Design the piston for a 40 mm double-acting cylinder at up to 8 bar; 1,600 a year go into grippers. From its rod-side face, which rests on a magnet holder's 29.8 mm hub, a 9.94 mm rod spigot enters 4.2 mm and is sealed by a 10 × 1.5 mm O-ring, and an M6 × 16 screw with a head 10 mm across and 6 mm high clamps the stack from the far side with 5 kN. It carries a seal of 31 mm root and 3.25 mm width and a split guide ring, 40 × 37 × 3.9 mm; a rubber disc, 26 mm outside, stops its far face, where the cap has room for a screw head standing out by up to 4 mm.

At 8 bar the load is 1,005 N, which is light for aluminium, so the rings set the thickness. A seal groove of 3.5 mm and a guide groove of 4 mm, with lands of 1.2, 1.1 and 1.2 mm, make 11 mm. The outside is 39.5 mm, so the guide ring touches the cylinder and the metal doesn't.

6061-T6 bar is turned, with the grooves, the face and the spigot's seat cut in the first chucking, so that the seal runs true to the rod. The seat is 4.5 mm deep and the spigot doesn't reach its floor; the clamping force passes to the hub instead.

Around the spigot, a recess 12.4 mm across and 2 mm deep squeezes the O-ring's cord from 1.5 to 1.23 mm, or 18%. A counterbore of 2.5 mm lets the screw head stand out 3.5 mm, inside the cap's room, and leaves a 4 mm web under the head.

CAD program (FreeCAD, mm):

```python
"""Piston. Origin: the face toward the rod."""

import FreeCAD as App
import Part
from FreeCAD import Vector

BREAK = 0.4  # broken edges and lead-ins
CORD_DEPTH = 1.2
CORD_GROOVE = 2
M6_CLEAR = 6.6
M6_CBORE_D = 11
PISTON_D, PISTON_H, PISTON_CBORE, PISTON_SEAT = 39.5, 11, 2.5, 4.5
BAND_Z = 5.8
BAND_GROOVE_W = 4
BAND_ROOT_D = 37
SEAL_Z = 1.2
SEAL_GROOVE_W = 3.5
SEAL_ROOT_D = 31
SPIGOT_D = 10
UP = Vector(0, 0, 1)
DOWN = Vector(0, 0, -1)


def hole(*steps, mouth, base, direction):
    """A stepped hole from base along direction, steps as (diameter, depth); countersunk to mouth."""
    d = steps[0][0]
    tool = Part.makeCone(mouth / 2, d / 2, (mouth - d) / 2, base, direction)
    return tool.multiFuse([Part.makeCylinder(d / 2, depth, base, direction) for d, depth in steps]).removeSplitter()


def ring(outer, inner, z, height):
    """A plain ring or groove."""
    base = Vector(0, 0, z)
    return Part.makeCylinder(outer / 2, height, base).cut(Part.makeCylinder(inner / 2, height, base))


piston = Part.makeCylinder(PISTON_D / 2, PISTON_H)
piston = piston.makeChamfer(BREAK, [e for e in piston.Edges if isinstance(e.Curve, Part.Circle)])
piston = piston.cut(ring(PISTON_D, BAND_ROOT_D, BAND_Z, BAND_GROOVE_W))
piston = piston.cut(ring(PISTON_D, SEAL_ROOT_D, SEAL_Z, SEAL_GROOVE_W))

# O-ring's room, seat for the spigot, screw hole
room = SPIGOT_D + 2 * CORD_DEPTH
piston = piston.cut(hole((room, CORD_GROOVE), (SPIGOT_D, PISTON_SEAT), (M6_CLEAR, PISTON_H),
                         mouth=room + BREAK, base=Vector(0, 0, 0), direction=UP))
piston = piston.cut(hole((M6_CBORE_D, PISTON_CBORE),
                         mouth=M6_CBORE_D + BREAK, base=Vector(0, 0, PISTON_H), direction=DOWN))

result = piston.removeSplitter()
Part.show(result)
```
